Design the snap latch that holds down the front of a drone's battery lid. Each lid has two, so 1,000 a year. A gloved hand presses the lid shut and must be able to release it without tools.

Datum: the lid's lower rim, on its outer face, which leans 4° inward going up. The lid offers two 3.1 mm rivet holes, 22 mm apart and 15 mm above the rim. With the lid shut, a fixed tooth of the deck stands 3.3 to 5.6 mm below the rim. It is 14 mm wide at its tip and 19 at its root, and reaches about 1.9 mm past the inner face of anything that lies along the lid's wall. The deck's edge is notched 44 mm wide round the tooth.

The lid's foam seal pulls up with about 15 N at each latch. Before it latches, the lid can be pressed about 1 mm deeper. Outdoors, in rain.

One flat spring can do the whole job: no pivot, no separate catch. I cut it from 0.3 mm stainless 301 spring strip, which needs no plating in the rain, and bend its lower end.

The leaf is 37 mm wide, so it passes the notch with 3.5 mm each side. A 22 × 3.8 mm window snaps over the tooth. Its lower edge bears under the tooth against the seal, and 1.5 mm stays free above for pressing the lid deeper.

Below the window the leaf slopes outward as a lead-in that rides over the tooth, then turns into a finger tab standing 13.5 mm out. Releasing takes 1.9 mm of bending over 20.6 mm from the rivets: 3 × 193,000 × 0.3 × 1.9 / (2 × 20.6²) = 390 MPa, or about 470 between the rivet holes. Hard 301 takes that often. The force at the window is about 10 N, easy in gloves. Corners are rounded to 2.5 mm.

The model, in CadQuery:

```python
"""Canopy latch."""

import cadquery as cq

SIDES = (1, -1)

SMALL_RIVET_HOLE = 3.1
CATCH_W, CATCH_T, CATCH_BEND_R, CATCH_RIVETS, CATCH_RIVET_Z = 37, 0.3, 1.5, (-11, 11), 15
CATCH = [(-CATCH_T / 2, 19), (-CATCH_T / 2, -8.2), (-3.3, -12.6), (-13.5, -12.6), (-13.5, -17.5)]  # from the canopy's wall, minus being outward (the model's +z), and up from its rim (+y): leaf, lead-in, finger tab
CATCH_WINDOW = (22, -5.6, -1.8)
CATCH_CORNER_R = 2.5


def shifted(points, by):
    """The same line of straights, moved to its left."""
    ends = [cq.Vector(*p) for p in points]
    ways = [(b - a).normalized() for a, b in zip(ends, ends[1:])]
    pairs = zip([ways[0], *ways], [*ways, ways[-1]])
    return [(p + cq.Vector(-u.y - v.y, u.x + v.x) * (by / (1 + u.dot(v)))).toTuple()[:2] for p, (u, v) in zip(ends, pairs)]


def bent(points, thickness, radius):
    """The section of a sheet that is bent along this middle line."""
    turns = [(b[0] - a[0]) * (c[1] - b[1]) - (b[1] - a[1]) * (c[0] - b[0]) for a, b, c in zip(points, points[1:], points[2:])]
    faces, corners = [], []
    for side in SIDES:
        line = shifted(points, side * thickness / 2)
        faces += line[::side]
        corners += [(p, radius + thickness * (turn * side < 0)) for p, turn in zip(line[1:], turns)]
    section = cq.Sketch().polygon([*faces, faces[0]])
    for (x, y), r in corners:
        section = section.reset().vertices(cq.selectors.NearestToPointSelector((x, y, 0))).fillet(r)
    return section.reset()


width, low, high = CATCH_WINDOW

# a leaf whose window snaps over a tooth of the deck as a hand presses the canopy into its gasket
latch = (
    cq.Workplane("YZ")
    .placeSketch(bent([(up, -out) for out, up in CATCH], CATCH_T, CATCH_BEND_R))
    .extrude(CATCH_W / 2, both=True)
)
blank = (
    cq.Workplane("XY", origin=(0, CATCH[-1][1], -1))
    .box(CATCH_W, CATCH[0][1] - CATCH[-1][1], 2 - CATCH[-1][0], centered=(True, False, False))
    .edges("|Z")
    .fillet(CATCH_CORNER_R)
)
window = (
    cq.Workplane("XY", origin=(0, (low + high) / 2, 0))
    .box(width, high - low, 2)
    .edges("|Z")
    .fillet(0.5)
)
rivets = (
    cq.Workplane("XY")
    .pushPoints([(x, CATCH_RIVET_Z) for x in CATCH_RIVETS])
    .circle(SMALL_RIVET_HOLE / 2)
    .extrude(1, both=True)
)

result = latch.intersect(blank).cut(window).cut(rivets)
```
